Each planet gear in our hub gearbox turns on a pin that stands on one plate only; there's no second plate to hold the far end. Three per wheel, 15,000 a year.

Measure from the plate's upper face. The plate is tempered steel, 8 mm thick, with a 10 mm reamed hole. The planet fills +2.5 to +17.5 and runs on two ball bearings, 8 mm bore and 7 wide, one at each end of that space. Their inner rings have a 12.5 mm shoulder. A standard circlip for 8 mm shafts keeps the planet on. The rotor turns above +24.

At peak, sun and ring gear together push 970 N sideways at +10, in either direction. The pin must not rock or work loose. It lives in grease.

With only one plate, the grip in that plate decides the pin. The shank is 10.05 mm, a 0.05 press over the full 8 mm, because nothing else holds it.

The bending moment at the journal's foot is 970 × 7.5 = 7.3 N m, or 145 MPa in 8 mm. In the shank at the plate's face it is 97 MPa. 42CrMo4, turned, quenched and tempered, takes that in both directions; journal and shank are ground.

A 12 mm collar, 2.5 high, stops the pin on the plate and sets the planet's height. It stays inside the bearing's 12.5 mm shoulder, so it touches only the inner ring. The circlip groove, 7.6 mm across, starts at +17.5, beyond the load, where it doesn't weaken the pin. The end is at +19.5, and both ends are chamfered for assembly.

CAD program (CadQuery, mm):

```python
"""Planet pin."""

import cadquery as cq

LEAD, SMALL_LEAD = 0.5, 0.3  # lead-in chamfers of seats and spigots
PLANET_BEARING = (8, 22, 7, 12.5)  # 608
PIN_CLIP = (7.6, 0.8, 3.2, 1.5, 1.2, 2.4, 1.8)  # DIN 471 8
PLANET_CLIP = (23, 1, 4.2, 2.5, 2, 5.1)  # DIN 472 22: groove, thickness, lug, back, plier hole, gap
CLIP_PLAY = 0.1
GEAR_Z = -24.5
PLANET_W = 2 * PLANET_BEARING[2] + PLANET_CLIP[1]
CARRIER_Z = -34.5
CARRIER_T = 8
PIN_SHANK_D, PIN_PRESS, PIN_COLLAR_D = 10, 0.05, 12  # a heavy press, since the shank alone holds the overhung pin
PIN_COLLAR_H = GEAR_Z - PLANET_W / 2 - CARRIER_Z
PIN_L = PIN_COLLAR_H + PLANET_W + 2


shank, collar, journal = (PIN_SHANK_D + PIN_PRESS) / 2, PIN_COLLAR_D / 2, PLANET_BEARING[0] / 2
pin = (
    cq.Workplane("XZ")
    .polyline([(0, -CARRIER_T), (shank - LEAD, -CARRIER_T), (shank, LEAD - CARRIER_T), (shank, 0), (collar, 0), (collar, PIN_COLLAR_H),
               (journal, PIN_COLLAR_H), (journal, PIN_L - SMALL_LEAD), (journal - SMALL_LEAD, PIN_L), (0, PIN_L)])
    .close()
    .revolve(360, (0, 0), (0, 1))
)
clip_groove = (
    cq.Workplane("XZ")
    .moveTo(PIN_CLIP[0] / 2, PIN_COLLAR_H + PLANET_W)
    .rect(1, PIN_CLIP[1] + CLIP_PLAY, centered=False)
    .revolve(360, (0, 0), (0, 1))
)
pin = pin.cut(clip_groove)

result = pin
```
